- Lower half of a clamp that holds an upright post on a drone's arm. The posts carry a deck with antennas and a spray lance.
- Arm: 40 mm round tube; its axis is the datum.
- Post: 18 mm long on the arm. Its underside lies 0.5 mm above the axis, with a 4.5 mm hole 31 mm to each side and ears that end 40 mm out.
- Two of the posts also lead cables down from the deck. These pass close outside the ears and must be held there.
- Load: a knock on the lance pushes a post's top sideways with about 130 N, 100 mm above the axis.
- Spray and sunlight; 240 a year, with no money for moulds.

I sinter this half in PA12, which needs no tool and lets the cable slots come for free.

It is a half ring, 52 mm outside, with flat ears that match the post's: 80 mm over both, 18 mm long and 9 mm thick. Its top face stops 0.5 mm below the axis. The 1 mm gap between the halves lets the two M4 bolts pull the clamp tight on the tube.

If the push acts along the arm, 130 N × 100 mm is 13 N m. The bolts stand at the middle of the 18 mm length and the post bears on the tube toward one end, so the lever is two thirds of 9 mm, or 6 mm. That makes 2.2 kN, or about 1.1 kN a bolt. The bolts stand 5 mm outside the ring, so the ears see about 22 MPa, roughly half of what sintered PA12 bears.

Each ear has a slot, 2 × 4.5 mm, right through it 36 mm from the axis, for a cable tie. Every cap has them, so one piece fits all four arms.

The part in FreeCAD (millimetres):

```python
"""Post cap."""

import FreeCAD as App
import Part
from FreeCAD import Vector

FORE = Vector(1, 0, 0)
DOWN = Vector(0, 0, -1)
SIDES = (1, -1)
CLEAR = {3: 3.4, 4: 4.5, 5: 5.5}
ARM_D = 40
CLAMP_GAP = 1
DECK_Z = 100
POST_T = 18
POST_BOLT_Y = 31
POST_EAR = 9.5
POST_OUTLINE = [(40, CLAMP_GAP / 2), (40, 14, 3), (11, 38, 10), (11, 80, 8), (24, 90, 2), (24, DECK_Z)]
TIE_SLOT = (36, 2, 4.5)  # through each ear of a post's cap: from the middle, wide, high


def boss(d, length, at, along):
    return Part.makeCylinder(d / 2, length, at, along)


def case(size, radius):
    """A box with rounded upright corners that stands on the plane."""
    length, width, height = size
    box = Part.makeBox(length, width, height, Vector(-length / 2, -width / 2, 0))
    upright = [e for e in box.Edges if e.BoundBox.ZLength > height / 2]
    return box.makeFillet(radius, upright)


cap = boss(ARM_D + 12, POST_T, Vector(-POST_T / 2, 0, 0), FORE)
ears = case((POST_T, 2 * POST_OUTLINE[0][0], POST_EAR), 2)
cap = cap.fuse(ears.translated(Vector(0, 0, -POST_EAR)))

# keep what lies below the clamp gap
above = Part.makeBox(2 * POST_T, 100, 50, Vector(-POST_T, -50, -CLAMP_GAP / 2))
cap = cap.cut(above)

cap = cap.cut(boss(ARM_D, POST_T, Vector(-POST_T / 2, 0, 0), FORE))
for side in SIDES:
    cap = cap.cut(boss(CLEAR[4], POST_EAR, Vector(0, side * POST_BOLT_Y, 0), DOWN))
    tie_y, tie_w, tie_h = TIE_SLOT
    corner = Vector(-POST_T / 2, side * tie_y - tie_w / 2, -POST_EAR / 2 - tie_h / 2)
    cap = cap.cut(Part.makeBox(POST_T, tie_w, tie_h, corner))

result = cap.removeSplitter()
Part.show(result)
```
